On top of a driverless truck's sheet-metal body goes a plate that carries the navigation lidar and the control console. After it has been off for service, the lidar's heading must return within 0.05 degrees.

Datum: the lidar's axis; u runs toward the console, v to both sides, in mm.
- Lidar: three M4 from below on a 50 circle, the first at u 25; two 3 mm locating pins on that circle at v ±25; its cable drops through the middle.
- Console: welded on, over u 80 to 163 and v ±105; its cables go down inside it.
- Chassis: M5 pillars at u -70 and 88, v ±134; two upright 8 mm dowels at u 68, v ±134.
- The body's roof has a service opening from u -58 to 76, v ±182, to be covered, and one for the console's cables from u 98 to 154, v ±96, to be left open.
- The roof ends at u -130 and 177; grilles begin at v ±210.

Hands touch the edges. 300 a year, indoors.

The heading decides how this plate is held. Four M5 screws in 5.5 mm holes only clamp it; the two dowels locate it. Their holes are 8.1 mm, so 0.09 mm of play over 268 mm lets it turn by 0.02 degrees each way. The dowel holes and the lidar's 3 mm pin holes are made in one jig after the console is welded on, so weld distortion cannot shift one set against the other.

It is a flat 3 mm plate of S235, laser cut, which welds easily to the console. At 270 x 394 mm it covers the service opening with 15 mm over at each side and stops 13 mm short of the grilles.

A 24 mm hole under the lidar passes its cable. A 56 x 192 opening under the console passes the leads of its switches. The corners are rounded by 3 mm, and the cut edges are brushed to a 0.3 mm break for the hands that lift it.

CAD program (build123d, mm):

```python
"""Deck. The lidar's axis is at x = -172, so x = u - 172 and y = v; z = 0 is the underside, which lies on the roof."""

from math import cos, radians, sin
from build123d import *

SIDES = (-1, 1)  # left, right
DECK_FRONT, DECK_REAR, DECK_HALF, DECK_T = -272, -2, 197, 3
CONSOLE_FRONT = -92
CONSOLE_REAR = -9
LIDAR_X = -172
LIDAR_PCD = 50
DOWEL_X = -104
DOWEL_D = 8
LIDAR_PIN_D = 3
DOWEL_PLAY = 0.1
EDGE_BREAK = 0.3  # brushed onto the cut edges of sheets that hands meet and that are too large to tumble
PILLAR_X = (-242, -84)
PILLAR_Y = 134
X = Vector(1, 0, 0)
Z = Vector(0, 0, 1)
BELOW = (Align.CENTER, Align.CENTER, Align.MAX)
CLEAR = {3: 3.4, 4: 4.5, 5: 5.5, 6: 6.6, 8: 9, 10: 11}


def at(point, way=Z, x_dir=None):
    """A place whose z axis points along way."""
    return Plane(origin=point, x_dir=x_dir, z_dir=way).location


def polar(r, angle):
    return r * cos(radians(angle)), r * sin(radians(angle))


def bolt_circle(pcd, count, start=0):
    return [polar(pcd / 2, start + k * 360 / count) for k in range(count)]


def level(points, z, way=Z):
    """Places on a level face that looks along way."""
    return [at((x, y, z), way, X) for x, y in points]


def outline(*corners):
    """A polygon through (x, y) or (x, y, corner radius)."""
    with BuildSketch() as sketch:
        Polygon(*[c[:2] for c in corners], align=None)
        for c in corners:
            if len(c) > 2 and c[2]:
                fillet(sketch.vertices().sort_by_distance(c[:2])[0], c[2])
    return sketch.sketch


def holes(places, d, depth):
    """Holes that go in against each place's z axis."""
    with Locations(*places):
        Cylinder(d / 2, depth, align=BELOW, mode=Mode.SUBTRACT)


def break_edges(sheet, t):
    """Chamfers the edges where a sheet's two faces meet its outline and cut-outs; round holes are left out."""
    normals = {}
    for face in sheet.faces():
        for edge in face.edges():
            normals.setdefault(edge, []).append(face.normal_at(edge @ 0.5))
    chamfer([edge for edge, ways in normals.items() if ways[0].dot(ways[-1]) < 0.5 and not edge.is_closed and abs(edge.length - t) > 0.01], EDGE_BREAK)


PILLARS = [(x, s * PILLAR_Y) for x in PILLAR_X for s in SIDES]
LIDAR_SCREWS, LIDAR_PINS = bolt_circle(LIDAR_PCD, 3), bolt_circle(LIDAR_PCD, 2, 90)
DOWELS = [(DOWEL_X, s * PILLAR_Y) for s in SIDES]


def hatch():
    """The opening under the console."""
    return outline(*[(x, y, 6) for x, y in ((CONSOLE_FRONT + 18, -96), (CONSOLE_REAR - 9, -96), (CONSOLE_REAR - 9, 96), (CONSOLE_FRONT + 18, 96))])


brushed = True

with BuildPart() as deck:
    with BuildSketch():
        with Locations(((DECK_FRONT + DECK_REAR) / 2, 0)):
            RectangleRounded(DECK_REAR - DECK_FRONT, 2 * DECK_HALF, 3)
        add(hatch(), mode=Mode.SUBTRACT)
    extrude(amount=DECK_T)
    holes(level(PILLARS, DECK_T), CLEAR[5], DECK_T)
    holes(level([(LIDAR_X + x, y) for x, y in LIDAR_SCREWS], DECK_T), CLEAR[4], DECK_T)
    holes(level([(LIDAR_X, 0)], DECK_T), 24, DECK_T)
    holes(level(DOWELS, DECK_T), DOWEL_D + DOWEL_PLAY, DECK_T)
    holes(level([(LIDAR_X + x, y) for x, y in LIDAR_PINS], DECK_T), LIDAR_PIN_D, DECK_T)
    if brushed:
        break_edges(deck, DECK_T)

result = deck.part
```
